An encoder's glass disc has to sit on the tail of a motor shaft, run true, and be set to any angle while the encoder is working. Your piece joins the two; 3,000 a year.

Places count from the encoder's seat, z = 0, plus rearward. The shaft's tail is a 1:10 taper, 10 mm in diameter at z = -3, where it springs from a 35 mm shoulder, and ending at z = 8.5 with an M4 thread and a 5.5 mm centre in it. The disc is 56 across, bore 12, 1 mm thick, with its front face at z = 14.5. It is glued on, after being shifted by up to 0.1 mm to centre its tracks at radius 23.

A fixed base with a 22 mm hole lies at z = -0.5 to 3.5. A circuit board with a 14 mm hole covers everything at z = 18 to 19.6, and wires pass behind it from z = 29. The joint must come apart again for service without a puller. No load but the disc's own inertia; 3000 r/min, 100 °C.

Setting the angle with the board in place means that the hub must come up through the board's 14 mm hole. Its nose is 11.8 mm and ends at z = 23.5, with spanner flats 10 mm apart that start just above the board. The nose also gives the disc its 0.1 mm a side for centring, on a 27 mm flange.

The bore is a matching 1:10 taper. It centres without play and holds at any angle once an M4 screw draws it up. The bore's floor is at 9.5 mm, 1 mm beyond the shaft's end, and the sleeve ends at z = -2, 1 mm short of the shoulder, so the taper seats first.

The M4 screw passes through an M5 thread in the hub. For removal, an M5 screw goes in there, bears in the shaft's centre and pushes the hub off.

The load is tiny, so free-cutting steel will do. Sleeve and taper are turned in one set-up, which keeps them true to each other.

The model, in CadQuery:

```python
"""Code hub. Its flats stand above the board: a spanner turns it there until the live encoder matches the magnets of the motor's rotor, and holds it while
the centre screw draws it onto the taper. The screw passes through a larger thread, by which the hub is jacked off."""

import cadquery as cq

LEAD_IN = 0.5
FLANGE_T = 18
FRAME_L = 194
FRAME_FRONT = -FLANGE_T
FRAME_REAR = FRAME_FRONT - FRAME_L
REAR_BEARING = (35, 80, 21, 13.5)
HOUSING_FLOOR = -47
RETAINER_SPIGOT = 2.5
BODY_Z = FRAME_REAR + HOUSING_FLOOR
TAIL_D = 10
TAIL_TAPER = 1 / 10
TAIL_SHOULDER = -284.5
TAIL_END = -296
REAR_BEARING_Z = BODY_Z - REAR_BEARING[2]
RETAINER_T = 5
RETAINER_Z = REAR_BEARING_Z - RETAINER_SPIGOT
ENCODER_Z = RETAINER_Z - RETAINER_T
CODE_BORE = 12
CODE_Z = 14.5
CODE_PLAY = 0.2
CODE_HUB_D, CODE_HUB_FLANGE_D, CODE_HUB_FLANGE_T, CODE_HUB_SEAT, CODE_HUB_SINK_D, CODE_HUB_TOP = 16, 27, 2, 16, 7.5, 23.5
CODE_HUB_FLATS, CODE_HUB_FLATS_H, JACK_THREAD, TAPER_ROOM = 10, 3.5, 5, 1
CODE_HUB_FOOT, CODE_HUB_FLOOR = ENCODER_Z - TAIL_SHOULDER + TAPER_ROOM, ENCODER_Z - TAIL_END + TAPER_ROOM


def tail_radius(z):
    return (TAIL_D - TAIL_TAPER * (TAIL_SHOULDER - z)) / 2


CODE_NOSE_R = (CODE_BORE - CODE_PLAY) / 2
CODE_HUB_NOSE = [(CODE_NOSE_R - 0.3, CODE_HUB_TOP), (CODE_NOSE_R, CODE_HUB_TOP - 0.3), (CODE_NOSE_R, CODE_Z), (CODE_HUB_FLANGE_D / 2, CODE_Z)]
CODE_HUB_SLEEVE = [(CODE_HUB_D / 2, CODE_HUB_FOOT), (CODE_HUB_D / 2, CODE_Z - CODE_HUB_FLANGE_T), (CODE_HUB_FLANGE_D / 2, CODE_Z - CODE_HUB_FLANGE_T)]
CODE_HUB_BORE = [(TAIL_D / 2 + 0.4, CODE_HUB_FOOT), *[(tail_radius(ENCODER_Z - z), z) for z in (CODE_HUB_FOOT + LEAD_IN, CODE_HUB_FLOOR)], (JACK_THREAD / 2, CODE_HUB_FLOOR)]

hub = (
    cq.Workplane("XZ")
    .polyline([*CODE_HUB_BORE[::-1], *CODE_HUB_SLEEVE, *CODE_HUB_NOSE[::-1], (JACK_THREAD / 2, CODE_HUB_TOP)])
    .close()
    .revolve(360, (0, 0, 0), (0, 1, 0))
)
sink = (
    cq.Workplane("XY", origin=(0, 0, CODE_HUB_SEAT))
    .circle(CODE_HUB_SINK_D / 2)
    .extrude(CODE_HUB_TOP - CODE_HUB_SEAT)
)
flats = (
    cq.Workplane("XY", origin=(0, 0, CODE_HUB_TOP))
    .pushPoints([(0, side * (CODE_HUB_FLATS / 2 + 1)) for side in (1, -1)])
    .rect(CODE_BORE, 2)
    .extrude(-CODE_HUB_FLATS_H)
)

result = hub.cut(sink).cut(flats)
```
